A microphone clip screwed onto a motorised mount has to stay at whatever heading the engineer picks, so something on the same thread must jam against it by hand. The thread is male, 15.875 mm across at 0.941 mm pitch, and rises 12 mm above a hub 23.5 mm across; its lowest 1.5 mm is a plain relief. At least 6 mm of it must stay free for the clip. The joint sees up to 0.44 N m of twist when the mount lies on its side. It is used indoors, tightened without tools, and 500 are needed a year.

A knurled ring nut does this, turned and parted off from 6061-T6 bar.

The height is a split of the 12 mm of stud. At 5 mm the ring leaves 7 mm for the clip, above the 6 mm asked. Screwed right down, it spans the relief and still grips 3.5 mm of thread, between three and four turns.

The outside is 30 mm across, so it stands 3.25 mm proud of the hub all round and fingers can grip it without touching the hub. Ninety shallow grooves give the grip, and 0.5 mm chamfers take the sharpness off both rims. Both faces are flat, and the upper one bears on the clip.

It is tumbled and anodised black. How well hand tightening holds 0.44 N m is to be tested with the clips in use.

CAD program (CadQuery, mm):

```python
"""Lock ring."""

import cadquery as cq

MIC_THREAD = 15.875
RING_D, RING_HEIGHT, RING_EDGE = 30, 5, 0.5
RING_KNURL = 90
KNURL_DEPTH = 0.25

ring = (
    cq.Workplane("XY")
    .circle(RING_D / 2)
    .extrude(RING_HEIGHT)
    .edges("%CIRCLE")
    .chamfer(RING_EDGE)
    .faces(">Z")
    .workplane()
    .hole(MIC_THREAD)
)

knurl = (
    cq.Workplane("XY")
    .polarArray(RING_D / 2, 0, 360, RING_KNURL)
    .polygon(4, 2 * KNURL_DEPTH)
    .extrude(RING_HEIGHT)
)

result = ring.cut(knurl)
```
